Cables and air tubes enter a robot's wrist through a fixed hollow trunnion, while the wrist turns ±145 degrees about it. A guide is needed that turns with the wrist and keeps them off every edge.

Heights are along the trunnion's axis, from the point where it crosses the tool axis. The trunnion has a 27 mm bore from 23 to 41 mm. Below it, the wrist has a 40 mm hole, with a bearing's underside at 23 mm. That hole opens into a 42 mm motor bore along the tool axis. A circuit board 40 mm across stands in this bore, its rear face 1.4 mm ahead of the trunnion's axis, and its rim must not rub the cables. These are one of 5 mm, four tubes of 3 to 4 mm and two 2 mm leads. Forty a year.

The guide is a thin sleeve with a wide skirt, scooped out below by the motor bore and with a hood on one side. No simple tool makes that shape, and 40 a year pay for no mould, so it is printed in PA12 powder. Tumbling then smooths it, since cables slide on it.

The sleeve is 26.2 mm across, which leaves 0.4 mm to the trunnion that moves against it. With a 1.3 mm wall, 23.6 mm stays open at the top. It stands 2 mm out of the trunnion, so the cables never touch that rim, and its own end is rounded.

The skirt, 39.8 mm across, centres it in the 40 mm hole and ends 0.3 mm under the bearing. Two dabs of silicone on the skirt hold it to the wrist, so that it turns with it and can still be drawn out. The scoop is 42.35 mm, just clear of the motor bore.

The hood comes down 0.3 mm behind the board to 16.5 mm height. The board's edge is at 20 mm, so 3.5 mm of it is covered. The hood also closes the front half of the sleeve, so the cables pass behind it, through a half-round opening 23.6 mm wide and 11.4 mm deep.

CAD program (CadQuery, mm):

```python
"""Wrist liner. It turns with the wrist, and reaches out through the trunnion, so that the harness bends past no edge that moves against it. Its hood covers the rim of the circuit board. Z is the trunnion's axis, and X the tool axis."""

import cadquery as cq

WRIST = 85
CHEEK_TRAY = 38
WRIST_HALF = 30
FLANGE_T = 10
SMALL = dict(d=42, stack=16, front=7, shield=6, brake=8, spacer=5)
SIZE_17 = dict(flange=14, length=12)
SEAT_PLAY = 0.05  # on the diameter of a pilot
FLOAT = 0.3
BEARING_6806 = (30, 42, 7)
J6_FACE = WRIST - FLANGE_T - SIZE_17["length"]
WRIST_TRUNNION = dict(screw=3, bore=27)
LINER_WALL, LINER_PLAY, LINER_PROUD, LINER_SKIRT, LINER_HOOD = 1.3, 0.4, 2, 12, 16.5  # skirt and hood reach down to these heights over the tool axis

WRIST_BORE = SMALL["d"] + SEAT_PLAY


def board_level(m):
    """The board's place along a motor, back from its front face."""
    stator = -m["front"] - 2
    end = stator - m["stack"] - 2
    return end - m["shield"] - m["brake"] - m["spacer"]


BOARD_T = 1.6

t, seat, under = WRIST_TRUNNION, BEARING_6806[1] / 2 - 1.1, WRIST_HALF - BEARING_6806[2] - FLOAT
outer, top = t["bore"] / 2 - LINER_PLAY, CHEEK_TRAY + t["screw"] + LINER_PROUD
inner, board = outer - LINER_WALL, J6_FACE - SIZE_17["flange"] + board_level(SMALL) - BOARD_T - FLOAT

# Sleeve and skirt
liner = (
    cq.Workplane("XZ")
    .polyline([
        (inner + 4, LINER_SKIRT), (seat, LINER_SKIRT), (seat, under), (outer, under),
        (outer, top), (inner, top), (inner, under - 1.5), (inner + 4, under - 5.5),
    ])
    .close()
    .revolve(360, (0, 0, 0), (0, 1, 0))
)
liner = liner.edges(cq.selectors.NearestToPointSelector((0, 0, under - 1.5))).fillet(2)
liner = liner.faces(">Z").edges("%CIRCLE").fillet(0.6)

# Room for the wrist's motor
liner = liner.cut(cq.Workplane("YZ").circle((WRIST_BORE + 0.3) / 2).extrude(seat, both=True))

# Hood, trimmed to the outside of the liner
hood = (
    cq.Workplane("XZ")
    .polyline([
        (board - 1.5, LINER_HOOD), (board, LINER_HOOD), (board, SMALL["d"] / 2),
        (outer, SMALL["d"] / 2 + 0.2), (outer, under + 5), (board - 1.5, under + 1),
    ])
    .close()
    .extrude(seat, both=True)
)
hood = hood.edges(cq.selectors.NearestToPointSelector((board - 1.5, 0, under + 1))).fillet(2)
hood = hood.faces("<Z").edges("|Y").fillet(0.7)
envelope = (
    cq.Workplane("XZ")
    .polyline([(0, LINER_HOOD), (seat, LINER_HOOD), (seat, under), (outer, under), (outer, top), (0, top)])
    .close()
    .revolve(360, (0, 0, 0), (0, 1, 0))
)

result = liner.union(hood.intersect(envelope))
```
